Wanted: the wooden neck of a six-string guitar, 400 a year. Datum: centreline of the face under the fretboard, y measured from the bridge end of the scale.

- Fretboard, 6 mm thick: 43 mm wide at y = 632, 56.5 mm at y = 178. A 5 mm nut follows at 632.
- Body shoulder at y = 250. There the face lies 2.5 mm above the body's top, falling 1° toward the head. Mortise: 36 mm wide, 30 mm deep, from y = 180, end corners 6.5 mm radius, edges of the mouth at the shoulder rounded 4.2 mm.
- Truss rod: 5 mm, axis 8 mm below the face; anchor 12 mm across, 14 mm deep at y = 215. At y = 637 an 11 x 2 mm plate and a 7.5 mm nut, turned by a 4 mm hex key with a 29 mm short arm.
- Six tuners in 10 mm holes, 36 mm apart in two rows leaning 11°, starting 39 mm (bass, x = -22.8) and 30 mm (treble, x = 23.2) beyond the nut. Each has a 2 mm wood screw from behind, 12.5 mm farther along its row.
- Cover over the rod's nut: three 2.2 mm screws, at x = -7 and 7, 16.7 mm beyond the nut, and at x = 0, 54 mm beyond it.
- 470 N string pull; changing humidity.

The hand wants a thin neck; the strings want a stiff one. Mahogany with an oval back, 15.5 mm deep near the nut and 18 mm near the heel, bows by about 0.4 mm under 470 N. The truss rod can take that out. Its channel leaves 4.9 mm of wood behind it near the nut.

All pockets open upward, so the neck is routed from face and back without undercuts. The slot beyond the rod's nut is long enough for the key's short arm to drop in and swing. A swelling behind the nut backs up part of the wood that these pockets remove. It runs out about 12 mm beyond the nut, where the pocket for the rod's nut leaves only 3.4 mm, the thinnest wood behind the pockets.

The head is 13 mm thick and tilts back 9°, which presses the strings into the nut. At the body, the tenon is 35.9 mm wide, leaving 0.05 mm a side for glue. Its sides offer about 3,500 mm² of long-grain joint: 470 N / 3,500 mm² = 0.13 MPa in shear. The strings also run about 28 mm above the tenon's mid-depth and tip the neck with 470 N x 28 mm = 13 N m. On two sides of 59 x 30 mm, that brings the corners of the joint to about 0.4 MPa in all. Wood glue holds several MPa.

The part in CadQuery (millimetres):

```python
"""Neck."""

from math import cos, radians, sqrt
import cadquery as cq

SHOULDER = 250
TENON_W, TENON_END, TENON_DEPTH, TENON_ROUND, TENON_ROOT = 36, 180, 30, 6.5, 4.2
PILOT = 1.4
SCALE = 632
NUT_W = 43
NUT_L = 5
BOARD_END = 178
END_W = 56.5
NECK_TILT = 1
NECK_RISE = 2.5
HEAD_TILT = 9
HEAD_T = 13
NECK_DEPTHS, SHAFT, FLARE_END, HEEL_DEPTH, VOLUTE_AT, VOLUTE_R = (18, 15.5), (315, 622), 679, 40, 17, 15
HEAD_EDGE = [[(-NUT_W / 2, 0), (-22.8, 9), (-27, 18), (-32, 25), (-36, 29.5)],
             [(-36, 29.5), (-35.5, 36), (-30.6, 65), (-24.6, 96), (-18.6, 122), (-15, 135), (-8.2, 144), (0.5, 146.7), (9.3, 144), (18, 137), (23.7, 130)],
             [(23.7, 130), (21, 122), (19.4, 113), (21.4, 97), (29.2, 63), (36.5, 32), (37.5, 22)],
             [(37.5, 22), (30.3, 17.5), (23.7, 10), (NUT_W / 2, 0)]]
TUNER_FIRST, TUNER_PITCH, TUNER_LEAN, TUNER_HOLE = {-1: (-22.8, 39), 1: (23.2, 30)}, 36, 11, 10
TUNER_TAB = 12.5
COVER_SCREWS = [(-7, 16.7), (7, 16.7), (0, 54)]
ROD_D, ROD_Z, CHANNEL_W, ANCHOR_Y, ANCHOR_D, ANCHOR_H = 5, -8, 6, 215, 12, 14
ROD_SEAT = SCALE + NUT_L
ROD_NUT_D = 7.5
ROD_PLATE_W = 11
ROD_PLATE_SPAN = (-4.2, 7)
KEY_SLOT = [(ROD_NUT_D + 0.4, 6, 30), (12, 25, 47)]
FLIP = cq.Location((0, 0, 0), (0, 1, 0), 180)
NECK = (cq.Location((0, SHOULDER, NECK_RISE)) * cq.Location((0, 0, 0), (1, 0, 0), -NECK_TILT)
        * cq.Location((0, -SHOULDER, 0)))
HEAD_Y = SCALE + NUT_L
HEAD = cq.Location((0, HEAD_Y, 0), (1, 0, 0), -HEAD_TILT)
TUNERS = [HEAD * cq.Location((*TUNER_FIRST[side], 0), (0, 0, 1), side * TUNER_LEAN) * cq.Location((0, n * TUNER_PITCH, 0))
          for side in (-1, 1) for n in (0, 1, 2)]


def half_width(y):
    return (NUT_W + (END_W - NUT_W) * (SCALE - y) / (SCALE - BOARD_END)) / 2


def rounded(corners):
    """A sketch from corners (x, y, radius)."""
    points = [c[:2] for c in corners]
    sketch = cq.Sketch().polygon(points + points[:1])
    for x, y, radius in corners:
        if radius:
            sketch = sketch.vertices(cq.selectors.NearestToPointSelector((x, y, 0))).fillet(radius).reset()
    return sketch


def mirrored(corners):
    return [(-x, y, r) for x, y, r in corners[::-1]]


def mortise(play=0):
    side, mouth = (TENON_W - play) / 2, TENON_W / 2 + TENON_ROOT + 0.5
    half = [(side, TENON_END + play, TENON_ROUND), (side, SHOULDER, TENON_ROOT), (mouth, SHOULDER, 0), (mouth, SHOULDER + 0.5, 0)]
    return rounded(half + mirrored(half))


def board_outline(to=SCALE):
    return rounded([(-half_width(BOARD_END + 1.5), BOARD_END + 1.5, 7), (0, BOARD_END - 0.3, 200), (half_width(BOARD_END + 1.5), BOARD_END + 1.5, 7),
                    (NUT_W / 2, to, 0), (-NUT_W / 2, to, 0)])


def head_outline(shortened=1):
    outline = cq.Workplane("XY", origin=(0, HEAD_Y, 0))
    for run in HEAD_EDGE:
        outline = outline.spline([(x, y * shortened) for x, y in run])
    return outline.close()


def neck_section(y):
    """Half axes of the neck's oval back, which swells toward heel and head"""
    heel, head = max(SHAFT[0] - y, 0) / 67, max(y - SHAFT[1], 0) / 45
    depth = NECK_DEPTHS[0] + (NECK_DEPTHS[1] - NECK_DEPTHS[0]) * (y - SHAFT[0]) / (SHAFT[1] - SHAFT[0])
    return half_width(y) + 0.4 + 2 * heel ** 2 + 32 * head ** 2, depth + 45 * heel ** 2 + 14 * head ** 2


def oval(y):
    a, b = neck_section(y)
    stretch = cq.Matrix([[a, 0, 0, 0], [0, 1, 0, 0], [0, 0, b, 0]])
    return cq.Workplane("XZ", origin=(0, y, 0)).circle(1).val().transformGeometry(stretch)


def slot(width, start, end, depth, radius=2.2):
    """A slot on the centre line, from its width, start, end and depth."""
    return (cq.Workplane("XY", origin=(0, (start + end) / 2, 0))
            .rect(width, end - start).extrude(-depth).edges("|Z").fillet(radius))


def carved_neck():
    tip = 165
    face, back, volute, bend, ridge = ((HEAD * cq.Location((0, y, z))).toTuple()[0][1:] for y, z in
                                       ((tip, 0), (tip, -HEAD_T), (VOLUTE_AT, -HEAD_T),
                                        (VOLUTE_AT - VOLUTE_R * sqrt(0.5), -HEAD_T - VOLUTE_R * (1 - sqrt(0.5))),
                                        (VOLUTE_AT - VOLUTE_R, -HEAD_T - VOLUTE_R)))
    lofts = []
    for start, end, count in ((SHOULDER - 2, SHAFT[0], 4), (*SHAFT, 2), (SHAFT[1], FLARE_END, 4)):
        lofts.append(cq.Solid.makeLoft([oval(start + (end - start) * n / (count - 1)) for n in range(count)]))
    neck = cq.Workplane(obj=lofts[0])
    for loft in lofts[1:]:
        neck = neck.union(cq.Workplane(obj=loft))
    neck = (neck
            .union(cq.Workplane("XY").box(200, tip, 100, centered=(True, False, True)).translate((0, FLARE_END, 0)))
            .union(cq.Workplane("XY").box(80, 100, 10).translate((0, SHOULDER + 1 - 50, 0))))

    outline = (cq.Workplane("XY").placeSketch(board_outline(HEAD_Y)).extrude(60, both=True)
               .union(head_outline(cos(radians(HEAD_TILT))).extrude(60, both=True)))
    profile = (cq.Workplane("YZ")
               .polyline([ridge, (ridge[0], -HEEL_DEPTH), (0, -HEEL_DEPTH), (0, 0), (HEAD_Y, 0), face, back, volute])
               .threePointArc(bend, ridge).close().extrude(60, both=True))
    neck = neck.intersect(outline).intersect(profile)

    # seat, shoulder and tenon are square to the body
    seat = cq.Plane(NECK.inverse)
    return (neck
            .cut(cq.Workplane(seat).rect(100, 2 * SHOULDER).extrude(-60))
            .union(cq.Workplane(seat).placeSketch(mortise(0.1)).extrude(-TENON_DEPTH)))


def rod_pockets():
    """The truss rod's channel, its anchor's hole, and the pockets for nut, hex key and plate"""
    anchor = cq.Workplane("XY", origin=(0, ANCHOR_Y, 0)).circle(ANCHOR_D / 2 + 0.1).extrude(-ANCHOR_H)
    floor, (nut_w, _, nut_end) = ROD_D / 2 - ROD_Z + 0.1, KEY_SLOT[0]
    key_w, key_start, key_end = KEY_SLOT[1]
    return [slot(CHANNEL_W, ANCHOR_Y, ROD_SEAT + 4, floor), anchor,
            slot(nut_w, ROD_SEAT, HEAD_Y + nut_end, nut_w / 2 - ROD_Z),
            slot(key_w, HEAD_Y + key_start, HEAD_Y + key_end, floor),
            slot(ROD_PLATE_W + 2.6, ROD_SEAT, ROD_SEAT + 2.7, 0.1 - ROD_Z - ROD_PLATE_SPAN[0], radius=1.3)]


def head_holes():
    """Diameter, depth and places of the holes for tuners, cover screws and tuner screws."""
    return [(TUNER_HOLE, HEAD_T + 2, TUNERS), (1.6, 7, [HEAD * cq.Location((x, y, 0)) for x, y in COVER_SCREWS]),
            (PILOT, 9, [place * cq.Location((0, TUNER_TAB, -HEAD_T)) * FLIP for place in TUNERS])]


result = carved_neck()
for pocket in rod_pockets():
    result = result.cut(pocket)
for d, depth, places in head_holes():
    for place in places:
        result = result.cut(cq.Workplane(cq.Plane(place)).circle(d / 2).extrude(-depth))
```
